This panel closes the left side of a dicing saw's lower cabinet, has to come off for service, and may show no screws from the front or the side; 120 are needed a year. Measured from its lower front corner, the welded frame's posts run from 4 to 906 mm back, with their outer faces 20 mm inside the panel's, and take M5 screws in their front and rear faces, 33 mm in from the panel's outer face, at heights of 88, 248 and 648 mm. The front panel ends 2 mm ahead of it, the cheek above its front 332.5 mm begins at 708 mm and the door behind that at 708.5 mm, the rear sheets start 45 mm in and lie flush at 907.5 mm, and the welded frame may be a millimetre or two out. The drain leaves through the side of the front panel and ends in a glued-on socket, 56 mm across and 1 mm outside the panel's face, centred 19.5 mm ahead of the corner and 322 mm up.

To hide the screws, the panel wraps round the frame. It is a shallow tray of 1.5 mm DC01, 907.5 x 707.5 mm, with its front and rear edges bent in 43 mm over the posts' faces. The front screws then lie behind the front panel, and the rear ones show only from behind. At 43 mm the rear flange stops 2 mm short of the rear sheets.

Welding moves a frame, so the panel must not fit it tightly. Its flanges are 904.5 mm apart inside and the frame is 902 deep, which leaves 2.5 mm to pack with spacers at the front. The six holes are 7 mm for M5 screws, which gives the panel 1 mm each way to even out the seams. Upward it can use only 0.5 mm before it meets the cheek, but inward the whole 1 mm.

Top and bottom edges are turned in 18 mm, which leaves 2 mm to the frame's side. At 20 mm they would touch it, and a frame that stands out by a millimetre would push the panel out with it. They stiffen the long edges between the posts. The middle of so large a thin sheet can still drum, and if it does, a damping pad stuck inside quiets it. It weighs about 8.5 kg, light enough for one person. But it can't simply be pulled off, because the drain socket laps 8.5 mm over its front edge. Once the front panel is off, undo the two screws of the block that holds the drain pipe to the front post, and draw pipe and socket 10 mm forward first.

The part in build123d (millimetres):

```python
"""Left side panel."""

import math
from build123d import *

RIGHT = (1, 0, 0)
FRONT = (0, -1, 0)
REAR = (0, 1, 0)
DOWN = (0, 0, -1)
UP = (0, 0, 1)
BOTH = (-1, 1)
CUT = Mode.SUBTRACT
WIDTH = 810
DEPTH = 960
SIDE = WIDTH / 2
SHEET, THICK_SHEET = 1.5, 2
SKIRT_Z = 92
DECK_Z = 800
SEAM_Y = 52.5
TOWER_FACE_Y = 385
PANEL_RETURN, PANEL_WRAP = 20, 43
RETURN_GAP = 2  # top and bottom returns stop so far short of the frame's side, which may stand out
PANEL_PLAY, PANEL_HOLE = 2.5, 7  # the panel clears the welded frame, and is packed with spacers to suit
EXHAUST_Y = 712
EXHAUST_Z = 271
EXHAUST_HOLE = 84
UNION_Y, UNION_Z = 258, 574
TUBE = 50
TUBE_WALL = 3
FRAME_X, FRAME_Y0, FRAME_Y1 = SIDE - PANEL_RETURN, SEAM_Y + SHEET + PANEL_PLAY, DEPTH - SHEET
POST_X = FRAME_X - TUBE / 2
FILM_FRAME_T = 1.2
CLAMP_H = FILM_FRAME_T + 1
CLAMP_PIVOT = 4
WAVE_H = 0.8


def place(origin, z=UP, x=None):
    """A place with its z along a way; y points up where z lies level."""
    return Location(Plane(origin, x_dir=x or (RIGHT if z in (UP, DOWN) else Vector(UP).cross(Vector(z))), z_dir=z))


def point(at, *local):
    return tuple((at * Pos(*local)).position)


def heading(at, way):
    return tuple(round(v, 9) + 0 for v in (at * Pos(*way)).position - at.position)


def oblong(a, b):
    return [(a[0], b[0]), (a[1], b[0]), (a[1], b[1]), (a[0], b[1])]


SIDE_PANEL, DOOR, CHEEK = ({s: Pos(s * SIDE, y, z) for s in BOTH} for y, z in ((SEAM_Y, SKIRT_Z), (TOWER_FACE_Y, DECK_Z), (0, DECK_Z)))


class Bolts:
    """Like screws at one joint. The spots lie on the face of the tapped piece, way points into it, grip is what the heads clamp."""
    KINDS = {"Cap": "ISO4762", "Button": "ISO7380", "Shoulder": f"low-head shoulder screw {CLAMP_PIVOT} x {CLAMP_H + WAVE_H:g},"}
    every, count = [], {}

    def __init__(self, head, d, length, grip, way, spots, on=(Location(),)):
        self.head, self.d, self.length, self.grip, self.way = head, d, length, grip, heading(on[0], way)
        self.piece, self.standard = f"{head} screw M{d}x{length}", f"{self.KINDS[head]} M{d}x{length}"
        self.out = tuple(0 - v for v in self.way)
        self.faces = [place(point(at, *spot), self.out) for at in on for spot in spots]
        self.count.setdefault(self.piece, 0)
        self.copies = [f"{self.piece}-{self.count[self.piece] + k + 1}" for k in range(len(self.faces))]
        self.count[self.piece] += len(self.faces)
        self.nut, self.nuts = None, {}
        self.every.append(self)

    def into(self, nut, wall, *holders):
        """A wall thinner than the screw's diameter carries nuts. The holders share them in turn."""
        self.nut, self.wall = nut, wall
        self.count.setdefault(nut, 0)
        self.nuts = {f"{nut}-{self.count[nut] + k + 1}": holders[k * len(holders) // len(self.faces)] for k in range(len(self.faces))}
        self.count[nut] += len(self.faces)
        return self

    def in_tube(self, *tubes):
        return self.into(f"Rivet nut M{self.d}", TUBE_WALL, *tubes)

    def in_sheet(self, *sheets, t=THICK_SHEET):
        return self.into("Clinch nut", t, *sheets)

    def in_stainless(self, *sheets, t=THICK_SHEET):
        return self.into("Stainless clinch nut", t, *sheets)


POST_HOLES = (180, 270, 340, 550, 740)
SIDE_BOLTS = [Bolts("Button", 5, length, SHEET + play, way, [(s * (POST_X + 12), y, z) for s in BOTH for z in POST_HOLES[::2]]).in_tube(f"{post}-1", f"{post}-2")
              for post, y, way, play, length in (("Front post", FRAME_Y0, REAR, PANEL_PLAY, 16), ("Rear post", FRAME_Y1, FRONT, 0, 12))]
WAY = {"x": Vector(RIGHT), "y": Vector(REAR), "z": Vector(UP)}


def across(axis, at):
    return {"x": Plane.YZ.offset(at), "y": Plane.XZ.offset(-at), "z": Plane.XY.offset(at)}[axis]


def bores(axis, ends, d, spots=((0, 0),)):
    with Locations(across(axis, sum(ends) / 2)):
        with Locations(*spots):
            Cylinder(d / 2, max(ends) - min(ends), mode=CUT)


def strip(line, t, r):
    """The section of a bent sheet: the metal lies left of the line, r is the inside radius."""
    line = [Vector(*p) for p in line]
    ways = [(b - a).normalized() for a, b in zip(line, line[1:])]
    lefts = [Vector(-w.Y, w.X) for w in ways]
    edges = [Edge.make_line(line[k], line[k] + lefts[k] * t) for k in (0, -1)]
    for off in (0, t):
        here = line[0] + lefts[0] * off
        for k, (a, b) in enumerate(zip(ways, ways[1:])):
            turn = math.atan2(a.cross(b).Z, a.dot(b))
            back = (r + t * (turn > 0)) * math.tan(abs(turn) / 2)
            start, end = line[k + 1] - a * back + lefts[k] * off, line[k + 1] + b * back + lefts[k + 1] * off
            edges += [Edge.make_line(here, start)] if (start - here).length > 1e-6 else []
            edges.append(Edge.make_tangent_arc(start, a, end))
            here = end
        edges.append(Edge.make_line(here, line[-1] + lefts[-1] * off))
    return Face(Wire.combine(edges)[0])


def panel(axis, at, side, outline, flanges, t=SHEET, r=None, short=None):
    """A sheet with its outer face at a station and square flanges toward a side. flanges: {edge: outside height, or (height, return lip)};
    short: {edge: how far the flange stops short of the edge's start and end}. Corners between two flanges close to 0.2."""
    r, short, plane, inward = r or t, short or {}, across(axis, at), WAY[axis] * side
    tips = [plane.from_local_coords(p) for p in outline]
    count = len(tips)
    ways = [(tips[(k + 1) % count] - tips[k]).normalized() for k in range(count)]
    normal = sum((tips[k - 1].cross(tips[k]) for k in range(count)), Vector()).normalized()
    ins, backs = [normal.cross(w) for w in ways], [(r + t) * (k in flanges) for k in range(count)]
    flat = [tips[k] + ways[k] * (backs[k - 1] / ways[k].dot(ins[k - 1])) + ways[k - 1] * (backs[k] / ways[k - 1].dot(ins[k])) for k in range(count)]
    extrude(Face(Wire.make_polygon(flat)), t, dir=inward)
    for k, legs in flanges.items():
        high, lip = legs if isinstance(legs, tuple) else (legs, 0)
        first, last = short.get(k, (0, 0))
        start, length = flat[k] - ins[k] * (r + t) + ways[k] * first, (flat[(k + 1) % count] - flat[k]).length - first - last
        section = Plane(start, x_dir=-ins[k], z_dir=inward.cross(ins[k]))
        extrude(section * strip([(-r - t, 0), (0, 0), (0, high)] + [(-lip, high)] * bool(lip), t, r), length, dir=ways[k])
        for other, stops, root, way in (((k - 1) % count, first, start, -ways[k]), ((k + 1) % count, last, start + ways[k] * length, ways[k])):
            turn = round(ways[k].get_angle(ways[other]), 3)
            if other in flanges and (turn < 90 or other not in short and not stops):
                wing = [root + ins[k] * a + inward * b for a, b in oblong((0, t), (r + t, high - (r + t) * bool(lip)))]
                extrude(Face(Wire.make_polygon(wing)), r + t if k % 2 and turn == 90 else stops + r * math.tan(math.radians(turn / 2)) - 0.2, dir=way)


def drilled(piece, bolts, places, d, ends, countersink=0):
    """Holes at those screws of a joint that meet the piece; ends run from the joint's face toward the heads."""
    box = piece.part.bounding_box(optimal=False)
    near = lambda p: all(lo - 8 <= v <= hi + 8 for lo, v, hi in zip(box.min, p, box.max))
    spots = {tuple(round(v, 2) + 0 for v in spot.position): spot for at in places or [Location()] for face in bolts.faces if near((spot := at.inverse() * face).position)}
    if spots:
        with Locations(*[spot * Pos(0, 0, sum(ends) / 2) for spot in spots.values()]):
            Cylinder(d / 2, ends[1] - ends[0], mode=CUT)
        if countersink:
            with Locations(*spots.values()):
                Cone(d / 2, countersink / 2, (countersink - d) / 2, align=(Align.CENTER, Align.CENTER, Align.MAX), mode=CUT)


def about(built, datum):
    """A piece that is laid out on the cabinet's sizes, with its own datum as origin."""
    with BuildPart() as piece:
        add(datum.inverse() * built.part)
    return piece.part


s = -1

with BuildPart() as sheet:
    panel("x", s * SIDE, -s, oblong((SEAM_Y, DEPTH), (SKIRT_Z, DECK_Z - 0.5)), {0: PANEL_RETURN - RETURN_GAP, 1: PANEL_WRAP, 2: PANEL_RETURN - RETURN_GAP, 3: PANEL_WRAP})
    for bolts in SIDE_BOLTS:
        drilled(sheet, bolts, (), PANEL_HOLE, (0, bolts.grip))
    if s > 0:
        bores("x", (SIDE - SHEET, SIDE), EXHAUST_HOLE, [(EXHAUST_Y, EXHAUST_Z)])
        bores("x", (SIDE - SHEET, SIDE), 20.5, [(UNION_Y, UNION_Z)])

result = about(sheet, SIDE_PANEL[s])
```
